In a hand pipette, one spring lifts the steel rod that drives all eight pistons. One bush design must serve both ends of the spring. Heights run up from the foot of the lower bush's seat.

- The rod is ground stainless, 2.97 mm across. It slides 15.5 mm through the lower bush and must stay on its axis.
- The lower bush sits in a plastic web moulded in two halves that meet on the axis. The web's 3.6 mm hole opens at 90° from height 0 to 0.3.
- The upper bush pushes up against the rod's 4.5 mm clip, at height 51 at rest.
- The spring is 4.5 mm outside and 3.5 mm inside, and pushes with 5 to 9 N. Leave it at least 40 mm at rest.
- The lower bush goes in through a 5.3 mm bore and stays there.
- Steam at 121 °C for 20 minutes.
- 40,000 a year.

The web's hole is moulded in two halves, so it cannot guide a ground rod closely. The bush does that instead, with a 3.0 mm bore that leaves 0.03 mm of play over a length of 4 mm.

A 45° cone at one end, from 3.6 to 4.8 mm across, sits in the web's countersink. The spring presses it home, and the cone centres the bush across the joint between the halves. Cone and bore are turned in one holding, so they share an axis.

The other end is flat and 4.8 mm across, so the 4.5 mm spring rests on a full ring. The upper bush is turned over, so its flat end also meets the spring. Two 4 mm bushes leave the spring 51 − 8 = 43 mm. The outside clears the 5.3 mm bore by 0.25 mm a side.

Brass C360 cuts cleanly, stands the steam and runs on stainless without galling.

The part in CadQuery (millimetres):

```python
"""Rod bush."""

import cadquery as cq

ROD_D = 3
BUSH_D = 4.8
BUSH_L = 4
BUSH_CONE = 0.6

result = (
    cq.Workplane("XZ")
    .polyline([
        (ROD_D / 2, 0),
        (BUSH_D / 2 - BUSH_CONE, 0),
        (BUSH_D / 2, BUSH_CONE),
        (BUSH_D / 2, BUSH_L),
        (ROD_D / 2, BUSH_L),
    ])
    .close()
    .revolve(360, (0, 0, 0), (0, 1, 0))
)
```
